In a flat amplifier case, fans blow from left to right through a heat sink, but much of the air can slip past in front of the fins. Please close that way.

Depths are from the outer face of the case's front wall, which is 1.21 mm thick; x is from the case's middle. The fins are 348 mm long, from x -174 to 174, and their tips end at a depth of 16 mm. The fans begin 5.5 mm beyond either end. Floor and lid are 40.5 mm apart.

A panel lamp at x 73 reaches to a depth of 7 mm, and its leads must leave towards the right. The wall has three 3.4 mm holes at x -162, 0 and 162, 14 mm above the case's mid height. 40 a year.

The open strip in front of the fins is 14.8 x 40.5 mm, about 600 mm². The channels between the fins offer some 1770 mm², but with far more friction, so the strip would take more than its share.

The baffle is a 348 mm long sheet that stands 0.8 mm in front of the fins' tips and closes the channels along their length. At its left end, where the air arrives, a leg folds forward to 1.5 mm from the front wall and shuts the strip. The right end stays open for the lamp's leads.

It carries no load, so 1.21 mm DC01 is enough, laser cut, folded once and zinc plated. At 39.6 mm high it slips in under the lid. Three 4.2 mm holes take pressed-in standoffs, 14 mm long, which hold it off the wall and clear of the lamp.

The part in CadQuery (millimetres):

```python
"""Air baffle. Stands along the fins' tips, and its leg shuts the way behind the panel: most of the air passes the fins."""

import cadquery as cq

CASE_T = 1.21
BAFFLE_SCREWS, BAFFLE_STANDOFF, BAFFLE_H = [(x, 14) for x in (-162, 0, 162)], 14, 39.6
SINK_L = 348
CLINCH = {3: (4.2, 6.3, 1.5), 4: (5.4, 7.9, 2), 6: (8.7, 11, 4)}  # self-clinching nuts: hole, body, height


def bent_angle(a, b, t, r, width):
    """Sheet bent to an L: its heel at the origin, legs a along x and b along -y."""
    return (
        cq.Workplane("XY")
        .polyline([(0, 0), (a, 0), (a, -t), (t, -t), (t, -b), (0, -b)])
        .close()
        .extrude(width / 2, both=True)
        .edges("|Z")
        .edges(cq.selectors.NearestToPointSelector((0, 0, 0)))
        .fillet(r + t)
        .edges("|Z")
        .edges(cq.selectors.NearestToPointSelector((t, -t, 0)))
        .fillet(r)
    )


back = CASE_T + BAFFLE_STANDOFF
baffle = (
    bent_angle(SINK_L, BAFFLE_STANDOFF - 1.5, CASE_T, CASE_T, BAFFLE_H)
    .translate((-SINK_L / 2, back, 0))
)
holes = (
    cq.Workplane("XZ", origin=(0, back, 0))
    .pushPoints(BAFFLE_SCREWS)
    .circle(CLINCH[3][0] / 2)
    .extrude(CASE_T)
)

result = baffle.cut(holes)
```
